A small indoor robot car needs 4,000 wheel centres a year, each joining a rubber tyre to a servo's flat two-armed horn. Measured outwards from the horn's face, the tyre runs from −4 to 11 mm; its relaxed bore is 47.6 mm for the first 9.4 mm, then steps to 50.2, opens in a 30° cone to 53.4, and closes to 51.8 in a lip over the last 2.4 mm. The horn is 3 thick, with a middle of radius 4.6, arms ending in radius 2.8 at 16.5 from the axis, and M2 threads at 14.4; its centre screw and washer stand 3.4 proud and 5.6 across. The wheel takes 26 N from above and 0.6 N·m at stall, and must also push onto a gearmotor shaft of 5.4 mm with flats 3.7 apart.

At 4,000 a year a mould pays, provided it stays simple. I use ABS, and let the outside narrow both ways from one crest, so two mould halves suffice without slides.

That crest is a barb 54.6 mm across. The tyre goes on from the back, over a lead-in, onto a bed of up to 48.8 mm, which stretches it by about 2.5%. Its lip rides up the 30° cone and snaps in behind. Twenty-four tapering ribs, up to 0.6 high, bite into the rubber and drive it at any angle.

On the back of a 1.6 mm web, a fence 2 high follows the horn with 0.2 play. It centres the wheel and takes the torque: at stall about 0.6 / (2 × 0.0165) = 18 N on each arm. Two M2 screws only hold the hub on.

Six overlapping ring ribs stiffen the face. The boss has a double-D seat, 5.6 × 3.9 at its mouth, which tapers to 5.2 × 3.5 over its 12 mm depth, so it grips the gearmotor shaft part-way in. For that use the wheel is turned round.

The model, in CadQuery:

```python
"""Hub. z = 0 at its inner face and z points outwards; the horn's face is at z = 4."""

import math
import cadquery as cq

HORN_HUB_R, HORN_TIP_R, HORN_ARM = 4.6, 2.8, 16.5
HORN_HOLE_R = 14.4
WHEEL_W = 15
RIM_R, RIM_BORE_R = 26.5, 22.8
BED_R, NOSE_R, NOSE_L = 24.4, 23.4, 1.5  # the tyre's bed, and its lead-in at the inner face
SHOULDER_R, BARB_R, BARB_LAND, BARB_ANGLE, LIP_T = 25.7, 27.3, 0.4, 30, 2.4  # the tyre's lip rides up a cone and snaps in behind it
BARB_Z = WHEEL_W - LIP_T
CREST_Z = BARB_Z - BARB_LAND
SHOULDER_Z = CREST_Z - (BARB_R - SHOULDER_R) / math.tan(math.radians(BARB_ANGLE))
KNURLS, KNURL_R, KNURL_H = 24, 1, 0.6  # tapering ribs on the bed bite into the tyre at any angle
WEB_Z, WEB_T = 4, 1.6
PETALS, PETAL_AT, PETAL_R, RIB_T, RIB_TOP = 6, 9.6, 13.6, 1.2, 14.2
CELL_CORNER_R, CELL_FLOOR_R, HUB_EDGE_R = 0.6, 0.35, 0.6
BOSS_D, BOSS_TOP = 10, 20
SEAT_D, SEAT_FLATS, SEAT_TURN = 5.6, 3.9, -60  # mouth of the double-D seat for a TT gearmotor's 5.4 x 3.7 shaft
HEAD_ROOM_D, HEAD_ROOM_H = 6.4, 4  # for the horn screw
FENCE_T, FENCE_H, FENCE_PLAY = 1.2, 2, 0.2  # round the horn
HUB_SCREW_HOLE = 2.6
DRAFT = 1


def lozenge(middle_r, tip_r, arm):
    """A round middle with two tapering arms along x."""
    lean = math.asin((middle_r - tip_r) / arm)
    root, tip = [(x + r * math.sin(lean), r * math.cos(lean)) for x, r in ((0, middle_r), (arm, tip_r))]
    return (
        cq.Workplane("XY", origin=(0, 0, WEB_Z))
        .moveTo(-root[0], root[1])
        .threePointArc((0, middle_r), (root[0], root[1]))
        .lineTo(tip[0], tip[1])
        .threePointArc((arm + tip_r, 0), (tip[0], -tip[1]))
        .lineTo(root[0], -root[1])
        .threePointArc((0, -middle_r), (-root[0], -root[1]))
        .lineTo(-tip[0], -tip[1])
        .threePointArc((-arm - tip_r, 0), (-tip[0], tip[1]))
        .close()
    )


def hub_blank():
    """The hub's outside: nose, knurled bed, shoulder, barb and rim. It narrows both ways from the barb's crest, so the mould needs no slides."""
    lean = math.tan(math.radians(DRAFT))
    body = (
        cq.Workplane("XZ")
        .polyline([(0, 0), (NOSE_R, 0), (BED_R - lean * (SHOULDER_Z - NOSE_L), NOSE_L), (BED_R, SHOULDER_Z), (SHOULDER_R, SHOULDER_Z), (BARB_R, CREST_Z), (BARB_R, BARB_Z),
                   (RIM_R, BARB_Z), (RIM_R - lean * LIP_T, WHEEL_W), (0, WHEEL_W)])
        .close()
        .revolve(360, (0, 0, 0), (0, 1, 0))
    )
    knurl = cq.Workplane(obj=cq.Solid.makeCone(0.1, KNURL_R, SHOULDER_Z - NOSE_L)).rotate((0, 0, 0), (0, 0, 1), 180).val()
    knurls = (
        cq.Workplane("XY", origin=(0, 0, NOSE_L))
        .polarArray(BED_R + KNURL_H - KNURL_R, 180 / KNURLS, 360, KNURLS)
        .eachpoint(lambda loc: knurl.moved(loc), True)
    )
    return body.union(knurls)


def cell_faces(inset):
    """The cells between six overlapping rings, with their walls moved in by inset."""
    ring = cq.Sketch().circle(PETAL_R + RIB_T / 2 + inset).circle(PETAL_R - RIB_T / 2 - inset, mode="s")
    pattern = (
        cq.Sketch()
        .circle(RIM_BORE_R - inset)
        .circle(BOSS_D / 2 + inset, mode="s")
        .parray(PETAL_AT, 180 / PETALS, 360, PETALS)
        .each(lambda loc: ring.moved(loc), mode="s")
        .clean()
    )
    cells = [cell for cell in pattern if cell.Area() > 4]  # the slivers at the rim and the boss stay full
    return [cell.fillet2D(CELL_CORNER_R - inset, cell.Vertices()) for cell in cells]


def hub_cells():
    """The pockets between six overlapping ring ribs, from z = 0 down."""
    depth = RIB_TOP - WEB_Z - WEB_T
    bottoms = cell_faces(depth * math.tan(math.radians(DRAFT)))
    rooms = []
    for mouth in cell_faces(0):
        bottom = min(bottoms, key=lambda face: (face.Center() - mouth.Center()).Length)
        low = bottom.outerWire().moved(cq.Location((0, 0, -depth)))
        rooms.append(cq.Solid.makeLoft([mouth.outerWire(), low], True))
    return cq.Workplane(obj=cq.Compound.makeCompound(rooms)).faces("<Z").edges().fillet(CELL_FLOOR_R)


floor, blank, cells = WEB_Z + WEB_T, hub_blank(), hub_cells()
fence, nest = [
    lozenge(HORN_HUB_R + more, HORN_TIP_R + more, HORN_ARM).extrude(-FENCE_H)
    for more in (FENCE_PLAY + FENCE_T, FENCE_PLAY)
]
fence = fence.cut(nest)
fence = fence.newObject(fence.faces("<Z").val().innerWires()[0].Edges()).chamfer(0.3)

seat_depth = BOSS_TOP - WEB_Z - HEAD_ROOM_H
seat = (
    cq.Workplane("XY")
    .circle(SEAT_D / 2)
    .extrude(-seat_depth, taper=DRAFT)
    .intersect(cq.Workplane("XY").rect(SEAT_FLATS, SEAT_D + 1).extrude(-seat_depth, taper=DRAFT))
    .rotate((0, 0, 0), (0, 0, 1), SEAT_TURN)
    .translate((0, 0, BOSS_TOP))
)

# the face: a shallow recess, the boss and the flower
recess = cq.Solid.makeCone(RIM_BORE_R, RIM_BORE_R + 0.2, WHEEL_W - RIB_TOP, cq.Vector(0, 0, RIB_TOP))
boss = (
    cq.Workplane("XY", origin=(0, 0, RIB_TOP))
    .circle(BOSS_D / 2)
    .extrude(BOSS_TOP - RIB_TOP, taper=DRAFT)
    .faces(">Z")
    .edges()
    .fillet(HUB_EDGE_R)
)
hub = (
    blank.faces(">Z")
    .edges()
    .fillet(HUB_EDGE_R)
    .cut(recess)
    .cut(cells.translate((0, 0, RIB_TOP)))
    .union(boss)
)

# the back
back = cq.Workplane("XY").circle(RIM_BORE_R).extrude(WEB_Z, taper=DRAFT).faces(">Z").edges().fillet(HUB_EDGE_R)
head_room = cq.Workplane("XY", origin=(0, 0, WEB_Z)).circle(HEAD_ROOM_D / 2).extrude(HEAD_ROOM_H, taper=DRAFT)
hub = (
    hub.cut(back)
    .union(fence)
    .cut(head_room)
    .cut(seat)
    .copyWorkplane(cq.Workplane("XY", origin=(0, 0, floor)))
    .polarArray(HORN_HOLE_R, 0, 360, 2)
    .hole(HUB_SCREW_HOLE, WEB_T)
)

result = hub
```
